Please design the cross member of the base of a patient transfer machine. It joins two steel rails, each 40 mm high and 30 mm wide, whose inner faces are 246 mm apart. The rails' tops are 70 mm above the floor, and a flat deck lies on them and on your part. Keep at least 25 mm of floor clearance.

At mid-span an 8 mm steel lug sits over the member. It carries an actuator pin 42 mm above the rails' tops and 12 mm ahead of the member's centre line. The actuator pushes on that pin with up to 10 kN, downward and rearward, at 32 to 42° from vertical as the machine moves. The base is used indoors and wiped with disinfectant. We need 500 a year.

The push bends the member in two planes at once and twists it, because the pin stands above it. A closed square tube suits all three. I take 40 x 40 x 2.5 mm in S355: 40 mm matches the rails, so the deck lies flat on all of them and 30 mm remain to the floor.

At 42° the 10 kN split into 7.4 kN down and 6.7 kN rearward. Taken as simply supported over 246 mm, the two moments add to about 870 N m. Over a section modulus of some 4,100 mm³ that gives about 210 MPa at a corner, against a yield of 355. The welded ends lower it further.

The tube is sawn square to 246 mm, with no holes, and welded between the rails. The lug is welded over its middle, and the frame is powder-coated as one.

The part in CadQuery (millimetres):

```python
"""Base beam. z runs along it, across the machine; the origin is its middle, 20 mm below the rails' tops."""

import cadquery as cq

RAIL_X = 138
RAIL_W = 30
CROSS_W = 40
CROSS_WALL = 2.5
CROSS_HALF = RAIL_X - RAIL_W / 2
w = CROSS_W
h = CROSS_W
wall = CROSS_WALL
r = 2 * CROSS_WALL
z0 = -CROSS_HALF
z1 = CROSS_HALF

bore = (
    cq.Workplane("XY", origin=(0, 0, z0))
    .rect(w - 2 * wall, h - 2 * wall)
    .extrude(z1 - z0)
    .edges("|Z")
    .fillet(r - wall)
)

tube = (
    cq.Workplane("XY", origin=(0, 0, z0))
    .rect(w, h)
    .extrude(z1 - z0)
    .edges("|Z")
    .fillet(r)
    .cut(bore)
)

result = tube
```
